- Job: closes the foot of a smoker's fire can and carries its grate and ash.
- Datum: the can's axis and the ground.
- Can wall: 102 mm outside, 0.5 mm stainless. Its lower edge turns in 30° over the last 1.5 mm and ends 3.25 mm up.
- Grate: four legs, each 14 x 1 mm, stand on the floor at 7.5 mm, with their outer faces at radius 41 mm. Tamping puts 50 N on them, 12.5 N a leg.
- Guard: ten wire feet, 2.5 mm thick, lie on the ground under the can's edge and reach in to radius 45.7 mm. The can rests on them.
- Hot ash inside, wet grass outside.
- The joint must not open when the fuel is pressed down.
- 100,000 a year.

Ash and damp on one thin floor point to stainless 304. At 0.5 mm it matches the can wall, so the two roll together easily.

It is drawn as a shallow dish with a flange. The flange is rolled round the can's edge and up outside it, to 6 mm height and 103 mm across. The whole seam follows the 30° tuck, so pressing on the floor cannot simply push the dish out.

The seam's underside is at 2.5 mm, right on the wire feet. The panel is raised 5 mm above that, to the 7.5 mm the grate needs, and stays clear of the feet. It turns down at a 1.5 mm middle radius, gentle enough for the draw.

The legs stand about 8 mm inside that turn, where the sheet is well supported. The margin is still thin: I estimate first yield near 58 N in all, so a sample must be tamped.

The model, in CadQuery:

```python
"""Bottom."""

from math import cos, radians, sin
import cadquery as cq

SHEET = 0.5  # can and lid, from mirror-finish coil
CAN_R = 51
SEAM_H = 3.5  # the bottom's rolled rim
RECESS, DISH_R = 5, 1.5  # its raised panel
TUCK, TUCK_R, TUCK_L = 30, 2, 1.5  # the seam is rolled under, which locks the bottom in
WIRE = 2.5
CAN_BOTTOM = WIRE + 1.5 * SHEET


def sind(angle):
    return sin(radians(angle))


def cosd(angle):
    return cos(radians(angle))


def polar(centre, r, angle):
    """The point at a radius and angle about a bend's centre."""
    return centre[0] + r * cosd(angle), centre[1] + r * sind(angle)


TUCK_TOP = CAN_BOTTOM + TUCK_L * cosd(TUCK) + TUCK_R * sind(TUCK)
FLOOR_Z = WIRE + RECESS  # top of the bottom's panel
WALL_R = CAN_R - 1.5 * SHEET  # middle of the panel's wall

# centres of the bends, in r, z
PANEL = (WALL_R - DISH_R, FLOOR_Z - SHEET / 2 - DISH_R)
ROLL = (WALL_R - TUCK_R + SHEET, TUCK_TOP)
HEM = (ROLL[0] + TUCK_R * cosd(TUCK) - TUCK_L * sind(TUCK), CAN_BOTTOM)

# radii of the sheet's two faces at each bend
DISH_IN, DISH_OUT = DISH_R - SHEET / 2, DISH_R + SHEET / 2
INNER_IN, INNER_OUT = TUCK_R - 1.5 * SHEET, TUCK_R - SHEET / 2
OUTER_IN, OUTER_OUT = TUCK_R + SHEET / 2, TUCK_R + 1.5 * SHEET
HEM_IN, HEM_OUT = SHEET / 2, 1.5 * SHEET

result = (
    cq.Workplane("XZ")
    .moveTo(0, FLOOR_Z)
    # top of the panel, down into the seam and up to its rim
    .lineTo(*polar(PANEL, DISH_OUT, 90))
    .threePointArc(polar(PANEL, DISH_OUT, 45), polar(PANEL, DISH_OUT, 0))
    .lineTo(*polar(ROLL, INNER_OUT, 0))
    .threePointArc(polar(ROLL, INNER_OUT, -TUCK / 2), polar(ROLL, INNER_OUT, -TUCK))
    .lineTo(*polar(HEM, HEM_IN, 180 - TUCK))
    .threePointArc(polar(HEM, HEM_IN, -90 - TUCK), polar(HEM, HEM_IN, -TUCK))
    .lineTo(*polar(ROLL, OUTER_IN, -TUCK))
    .threePointArc(polar(ROLL, OUTER_IN, -TUCK / 2), polar(ROLL, OUTER_IN, 0))
    .lineTo(ROLL[0] + OUTER_IN, WIRE + SEAM_H)
    # outside of the seam, round the hem and back under the panel
    .lineTo(ROLL[0] + OUTER_OUT, WIRE + SEAM_H)
    .lineTo(*polar(ROLL, OUTER_OUT, 0))
    .threePointArc(polar(ROLL, OUTER_OUT, -TUCK / 2), polar(ROLL, OUTER_OUT, -TUCK))
    .lineTo(*polar(HEM, HEM_OUT, -TUCK))
    .threePointArc(polar(HEM, HEM_OUT, -90 - TUCK), polar(HEM, HEM_OUT, 180 - TUCK))
    .lineTo(*polar(ROLL, INNER_IN, -TUCK))
    .threePointArc(polar(ROLL, INNER_IN, -TUCK / 2), polar(ROLL, INNER_IN, 0))
    .lineTo(*polar(PANEL, DISH_IN, 0))
    .threePointArc(polar(PANEL, DISH_IN, 45), polar(PANEL, DISH_IN, 90))
    .lineTo(0, FLOOR_Z - SHEET)
    .close()
    .revolve(360, (0, 0, 0), (0, 1, 0))
)
```
